The battery hatch of an indoor robot must not open without a tool. A small catch behind a service opening has to lock it.

Positions are from the catch's fixing point, an M4 nut in a vertical steel face.

- The hatch carries a level tongue, 1.7 mm thick, 22 mm below the nut. It has a vertical 7 mm hole, centred 1.3 mm out from the steel face.
- The catch goes in by hand through an opening that reaches from 7 mm below the nut to 27 mm above it and is at least 104 mm wide. It is held upright, then lowered into the hole.
- The hatch has no grip; fingertips in its seam pull outward with at most 50 N.
- Dry interior; 1,000 a year.

A flat plate is enough: it lies on the steel face under one screw, and a prong hangs through the tongue. It is laser cut from 2.66 mm DC01, which puts the prong's middle in line with the hole.

The prong is 5 mm wide. Its diagonal, 5.7 mm, passes the 7 mm hole with room for a hatch that sits slightly off. It reaches 3.5 mm below the tongue's middle, then widens above it to a 14 mm body.

The whole piece is 32.5 mm tall, so it passes the 34 mm opening upright. Just below the screw's head, 50 N at 18 mm gives 0.9 N m, or 55 MPa in the 14 mm width.

The corners are rounded and the piece is tumbled, since it is handled at every battery change. Zinc keeps it from rusting.

The part in build123d (millimetres):

```python
"""Hatch keeper. Its origin is its screw; its prong hangs through the hatch's tongue. Drawn lying on its back: as fitted, y points up and z out from the steel face."""

import math
from build123d import *

TONGUE_Z = 292
KEEPER_T, KEEPER_W, KEEPER_PRONG_W, KEEPER_SCREW_Z = 2.66, 14, 5, 314


def cone(point, way, d0, d1, length):
    plane = Plane(origin=point, z_dir=way)
    return Solid.make_cylinder(d0 / 2, length, plane) if d0 == d1 else Solid.make_cone(d0 / 2, d1 / 2, length, plane)


def outline(corners, radii=0, plane=Plane.XY):
    """A polygon with rounded corners, as a face on a plane."""
    points = [Vector(p) for p in corners]
    radii = radii if isinstance(radii, (tuple, list)) else [radii] * len(points)
    edges, ends = [], []
    for before, here, after, radius in zip(points[-1:] + points, points, points[1:] + points[:1], radii):
        u, v = (before - here).normalized(), (after - here).normalized()
        half = math.acos(u.dot(v)) / 2
        start, end = here + u * (radius / math.tan(half)), here + v * (radius / math.tan(half))
        crown = here + (u + v).normalized() * (radius / math.sin(half) - radius)
        ends.append((start, end, Edge.make_three_point_arc(start, crown, end) if radius else None))
    for (_, end, arc), (start, _, _) in zip(ends, ends[1:] + ends[:1]):
        edges += [arc, Edge.make_line(end, start)] if arc else [Edge.make_line(end, start)]
    return plane * Face(Wire(edges))


def both_sides(half):
    """A symmetric polygon from its corners on the right, bottom to top."""
    return [*half, *[(-x, y) for x, y in reversed(half)]]


def drill(points, d, z0=-10, z1=10):
    """Upright holes in the piece that is being built."""
    add([cone((x, y, z0), (0, 0, 1), d, d, z1 - z0) for x, y in points], mode=Mode.SUBTRACT)


tongue = TONGUE_Z - KEEPER_SCREW_Z
half = [(KEEPER_PRONG_W / 2, tongue - 3.5), (KEEPER_PRONG_W / 2, tongue + 3), (KEEPER_W / 2, tongue + 7), (KEEPER_W / 2, KEEPER_W / 2)]
with BuildPart() as keeper:
    extrude(outline(both_sides(half), (1.5, 2, 2, 4, 4, 2, 2, 1.5)), KEEPER_T)
    drill([(0, 0)], 4.5)

result = keeper.part
```
